Two sealed ball bearings sit in a carriage wheel on a 25 mm axle journal, with 6 mm between them. An M12 bolt at the axle's end draws the whole stack of inner rings together with up to 40 kN. Something has to carry that force from one inner ring to the other, or the balls will be loaded sideways.

The inner rings are 33.6 mm in diameter at their faces; beyond that come the seals, which must not be touched. The wheel has a rib round the same gap, with a 46 mm bore, and it turns while your part stands still. We fit 24 a year.

A ring between the inner races does it, exactly as long as the gap: 6 mm. Any shorter and the bolt would preload the bearings; any longer and the outer rings would leave their rib.

The outside is 32 mm, so the ring stays on the inner races, clear of the seals and 7 mm from the turning rib. The bore is 25.3, which slips over the journal without play that matters.

With 0.5 mm chamfers each end face keeps 212 mm², but the inner rings' own corners, rounded by 1 to 1.5 mm, leave only 139 to 182 of it touching. At 40 kN that presses the faces with 220 to 288 MPa, and mild steel takes about 490 there before it is crushed. The full wall between them, 302 mm², carries 133 MPa, below the 235 at which mild steel yields, so S235 will do. The ring is turned from bar and zinc-plated.

CAD program (CadQuery, mm):

```python
"""Bearing spacer."""

import cadquery as cq

LEAD_IN = 0.5  # chamfer of the ring's edges
BOGIE_T = 20
INNER_X = 1262
WHEEL_W = 36
WHEEL_X = 1290
WHEEL_BEARING = (25, 52, 15)  # 6205
WHEEL_AXLE_D = 32


def ring_profile(bore, d, length, edge=LEAD_IN):
    r, big, c = bore / 2, d / 2, LEAD_IN
    return [(r + c, 0), (big - edge, 0), (big, edge), (big, length - edge), (big - edge, length), (r + c, length), (r, length - c), (r, c)]


SPACER_L = (WHEEL_W - 2 * WHEEL_BEARING[2], WHEEL_X - INNER_X - BOGIE_T)
profile = ring_profile(WHEEL_BEARING[0] + 0.3, WHEEL_AXLE_D, SPACER_L[0])

result = cq.Workplane("XZ").polyline(profile).close().revolve(360, (0, 0), (0, 1))
```
